- This post holds the upright guide rail of a washer's lifting head.
- Datum: the rail's mounting plane, on its centreline, at floor level.
- Rail: 12 mm wide, 125 mm long, five M3 screws at 25 mm pitch, the lowest 42.5 mm up. One edge needs a straight reference.
- Guide block: 45 mm long, 27 mm wide, 3 to 13 mm in front of the plane. It must stop with its middle 67 and 124 mm up.
- Floor: 4 mm plate, with 5.5 mm holes 8 mm to either side and 8 mm behind. Two 4 mm locating pins stand 13 mm to either side, 18 mm behind.
- Two light barriers sit 16 mm behind the plane, each on two M3 screws 19 mm apart: one level, 135 mm up; one upright, 20 mm up.
- A moving bracket passes 27 mm to either side.
- Load: 22 N m, tilting forwards.
- 500 a year.

Rail, stops, barriers and foot must all agree with one another, so the post is one milled aluminium block, 30 x 16 x 156 mm, or 18 mm deep over its shoulder.

The 16 mm depth puts its rear face against the two floor pins and gives the barriers their seat. A shoulder 2 mm high runs up the front, and the rail's edge is pushed against it. It stays 1 mm below the guide block.

Two reamed holes take 5 mm stop pins. They stand beside the rail, 42 and 149 mm up, where the block's ends meet them.

The weakest section is at the lower pin hole, with about 1,010 mm3 of section modulus. There 22 N m gives 22 MPa, far below what 6061-T6 bears.

The foot is loaded harder. Tilting about its front edge, the two screws have a lever of only 8 mm: 22,000 / 8 / 2 = 1,375 N each. They are therefore M5, in threads 13 mm deep.

CAD program (CadQuery, mm):

```python
"""Lift post. The origin lies on the rail's mounting plane and centreline, 104 mm above the floor; y runs to the rear."""

import cadquery as cq

BOTH = (-1, 1)
COARSE = {3: 0.5, 5: 0.8}
DOWEL_PRESS = 0.03

DECK = 76
CHASSIS_T = 4
BED = DECK + CHASSIS_T
BLOCK_L = 45
RAIL_PITCH = 25
BARRIER_X = 9.5
LIFT_Z = 184
STROKE = (-37, 20)
POST_W, POST_D, POST_TOP, POST_FOOT = 30, 16, 52, BED - LIFT_Z
POST_SCREWS = [(s * 8, POST_D / 2) for s in BOTH]
Z_RAIL, Z_RAIL_L = -11.5, 125
LIFT_PINS = [(9.5, STROKE[i] + s * (BLOCK_L / 2 + 2.5)) for i, s in enumerate(BOTH)]
FLAG_Z = 11
DISC_Z = -84
HOME_Z = FLAG_Z + STROKE[1]
BARRIER_SCREWS = [(s * BARRIER_X, HOME_Z) for s in BOTH] + [(0, DISC_Z + s * BARRIER_X) for s in BOTH]


def drill(body, mouth, places, d, depth):
    """Blind holes from the mouth plane; the sign of depth is along its normal."""
    return body.copyWorkplane(mouth).pushPoints(places).circle(d / 2).cutBlind(depth)


def tap(body, mouth, places, d, depth, way):
    pitch = COARSE[d]
    body = drill(body, mouth, places, d, way * depth)
    return drill(body, mouth, places, d - pitch, way * (depth + 2 * pitch))


def ream(body, mouth, places, d, depth, way):
    body = drill(body, mouth, places, d, way * depth)
    return drill(body, mouth, places, round(d - 0.2, 1), way * (depth + 0.6))


def rail_holes(length):
    count = round(length / RAIL_PITCH)
    return [(i - (count - 1) / 2) * RAIL_PITCH for i in range(count)]


Z_RAIL_SCREWS = [(0, Z_RAIL + z) for z in rail_holes(Z_RAIL_L)]

front = cq.Workplane("XZ")
back = cq.Workplane("XZ", origin=(0, POST_D, 0))
foot = cq.Workplane("XY", origin=(0, 0, POST_FOOT))

post = (
    cq.Workplane("XY", origin=(0, 0, POST_FOOT))
    .polyline([
        (-POST_W / 2, -2), (-6, -2), (-6, 0),  # datum shoulder for the size 12 rail
        (POST_W / 2, 0), (POST_W / 2, POST_D), (-POST_W / 2, POST_D),
    ])
    .close()
    .extrude(POST_TOP - POST_FOOT)
)
post = tap(post, front, Z_RAIL_SCREWS, 3, 7, -1)
post = ream(post, front, LIFT_PINS, 5 - DOWEL_PRESS, 12, -1)
post = tap(post, back, BARRIER_SCREWS, 3, 5, 1)
post = tap(post, foot, POST_SCREWS, 5, 13, 1)

result = post
```
